A cable harness, 20 mm thick, enters a cast hood on a robot's elbow through an open notch. Please close the gap round it against dust and splashing water (IP54).

Seen along the harness, with its centre as datum, the notch is a half circle of 16 mm radius. Its sides run on, spreading slightly, to the hood's flat rim 32 mm from the centre, where the notch is 34 mm wide. A flat gasket lies across the rim. Inside the hood, 20 mm of length along the harness is free.

The harness is already laid when the seal goes on, and its plugs are far larger than 20 mm. A clip holds the harness just inside the hood, so it hardly moves here. The hood comes off for service. We build 1,500 robots a year, with one seal each.

Soft closed-cell foam suits a gap between a casting and a sleeved bundle that is never quite round. The outline copies the notch and ends flat at the rim, so the gasket closes the fourth side. A hole of 20 mm, the size of the harness, would miss IP54: nothing would press the foam onto the uneven bundle, so dust and water could creep in along it. The hole is therefore 17 mm; the harness squeezes the 7.5 mm of foam at the round end to 6 mm, by a fifth.

The plugs cannot pass the hole. A slit 0.7 mm wide therefore runs from it to the flat side; the seal is opened over the harness and the slit glued shut. The stretched foam pulls at this joint, so it is made with contact adhesive, which grips at once. When the hood comes off for service, the slit is cut open and glued again. The outline has no oversize to squeeze, so the seal is glued into the hood as well.

At 12 mm thick it lies along the harness far enough to seal and stays within the free length. Only 7.5 mm of foam is left between hole and round end. That is well under the sheet's thickness and too narrow for our steel-rule dies, so the seal is cut from neoprene sheet by water jet. A laser would drive hydrogen chloride out of this foam, which harms people and machine.

The model, in build123d:

```python
"""Hood seal. Fills the hood's mouth. It is slit to go over the harness, and the slit is then glued shut"""

import math
from build123d import *

def polar(r, degrees, centre=(0, 0)):
    return centre[0] + r * math.cos(math.radians(degrees)), centre[1] + r * math.sin(math.radians(degrees))


HARNESS_D = 20
COLLAR_Y = -81
HOOD_MOUTH_Y = -113
HOOD_GATE, HOOD_SEAL_T = [(0, 0, 16), (45, 0, 17.5)], 12
HOOD_SEAL_HOLE = HARNESS_D - 3  # the harness squeezes the foam round it


def wrap(circles, inset=0):
    """The face inside a band that is laid anticlockwise round circles (u, v, radius); a negative radius is a hollow."""
    circles = [(u, v, r - inset) for u, v, r in circles]
    normals = [math.degrees(math.atan2(b[1] - a[1], b[0] - a[0]) - math.acos((a[2] - b[2]) / math.dist(a[:2], b[:2])))
               for a, b in zip(circles, circles[1:] + circles[:1])]
    edges = []
    for k, (a, b) in enumerate(zip(circles, circles[1:] + circles[:1])):
        sweep = (normals[k] - normals[k - 1]) % 360 - 360 * (a[2] < 0)
        edges.append(Edge.make_three_point_arc(*(polar(a[2], normals[k - 1] + sweep * f, a) for f in (0, 0.5, 1))))
        edges.append(Edge.make_line(polar(a[2], normals[k], a), polar(b[2], normals[k], b)))
    return Face(Wire(edges))


rim = COLLAR_Y - HOOD_MOUTH_Y
with BuildPart() as p:
    with BuildSketch():
        add(wrap(HOOD_GATE))
        split(bisect_by=Plane.YZ.offset(rim), keep=Keep.BOTTOM)
        Circle(HOOD_SEAL_HOLE / 2, mode=Mode.SUBTRACT)
        Rectangle(rim + 1, 0.7, align=(Align.MIN, Align.CENTER), mode=Mode.SUBTRACT)
    extrude(amount=HOOD_SEAL_T)

result = p.part
```
